On a tube-cutting machine a saddle travels along two parallel hollow steel beams, each 100 mm wide and 6488 mm long, and this piece forms the level seat for guide rail and gear rack on top of a beam. Measured from the beam's centre line, the rail is 23 mm wide and centred 27 mm outboard, in two butted lengths of 2760 mm with M6 screws every 240 mm; the rack is 24 mm wide and centred 36 mm inboard, in two butted lengths of 2520 mm with M6 screws every 125 mm. Only one beam has a rack, whose drive pushes with up to 1.8 kN, the saddle and its share of the tube weigh about 3 kN, both undersides need one common plane after all welding is done, and 400 seats are wanted a year.

Rail and rack need a flat, tapped surface that the thin top of a hollow beam cannot give. A bright S235 bar of 100 × 15 mm, as wide as the beam, is welded on; its 15 mm take the full grip of M6 screws.

It is 5520 mm long, exactly two rails. Welding pulls a bar of that length out of line, so the finished surface comes afterwards: two strips are ground 0.3 mm deep, and the threads are drilled through a jig. Each strip is 2 mm wider than its rail or rack on both sides, so neither sits on an unground edge. Grinding only the strips saves time over the full width.

There are 24 threads for the rails and 40 for the racks. Under 1.8 kN, the 20 screws of one rack take 90 N each.

Both beams get the same piece, turned round. One side's rack threads stay empty, and that saves nothing: they are drilled only after welding, so the same bar serves both beams with or without them. On the beam without a rack these 40 threads should be left out, which spares 8000 a year over 200 pairs of seats.

CAD program (CadQuery, mm):

```python
"""Feed seat. The left one is the right one turned round. No mill takes its length, so it is ground and drilled in line after welding"""

import cadquery as cq

GRIND, SEAT_PLAY = 0.3, 2  # stock on the guides' seats, which are ground in line after welding, and how much wider they are on each side
RAILS = {25: dict(w=23, h=22, screw=6, sink=(11, 9), block=(48, 84, 40), holes=(35, 35), thread=8),
         20: dict(w=20, h=17.5, screw=5, sink=(9.5, 8.5), block=(44, 77.5, 30), holes=(32, 36), thread=6)}
RAIL_PITCH = 240
RACK_PITCH = 125
RACK = 24
MESH = 32 + RACK / 2  # pinion axis to the rack's middle
LONG_RAIL_L = 2760
LONG_RACK_L = 2520
TB_X = 235
TB_SEAT = (100, 15)
TB_RAIL_X = 262
TB_PINION = (155, 3250)


def row(count, pitch, middle=0):
    return [middle + (k - (count - 1) / 2) * pitch for k in range(count)]


def rail_holes(length, middle=0):
    return row(int(length / RAIL_PITCH) + 1, RAIL_PITCH, middle)


def rack_holes(length, middle=0):
    return row(round(length / RACK_PITCH), RACK_PITCH, middle)


def seats(rail, rack):
    """From where to where the seats of a rail and a rack reach."""
    return [(x - wide / 2 - SEAT_PLAY, x + wide / 2 + SEAT_PLAY) for x, wide in ((rail, RAILS[25]["w"]), (rack, RACK))]


FEED_SEATS = seats(TB_RAIL_X - TB_X, TB_PINION[0] + MESH - TB_X)
TB_RAILS, TB_RACKS = row(2, LONG_RAIL_L), row(2, LONG_RACK_L)

part = cq.Workplane("XY").box(TB_SEAT[0], 2 * LONG_RAIL_L, TB_SEAT[1], centered=(True, True, False))

for x0, x1 in FEED_SEATS:
    part = part.cut(
        cq.Workplane("XY", origin=((x0 + x1) / 2, 0, TB_SEAT[1] - GRIND))
        .rect(x1 - x0, 2 * LONG_RAIL_L)
        .extrude(GRIND)
    )

points = [(TB_RAIL_X - TB_X, y) for m in TB_RAILS for y in rail_holes(LONG_RAIL_L, m)]
points += [(TB_PINION[0] + MESH - TB_X, y) for m in TB_RACKS for y in rack_holes(LONG_RACK_L, m)]
part = part.cut(cq.Workplane("XY").pushPoints(points).circle(6 / 2).extrude(TB_SEAT[1]))

result = part
```
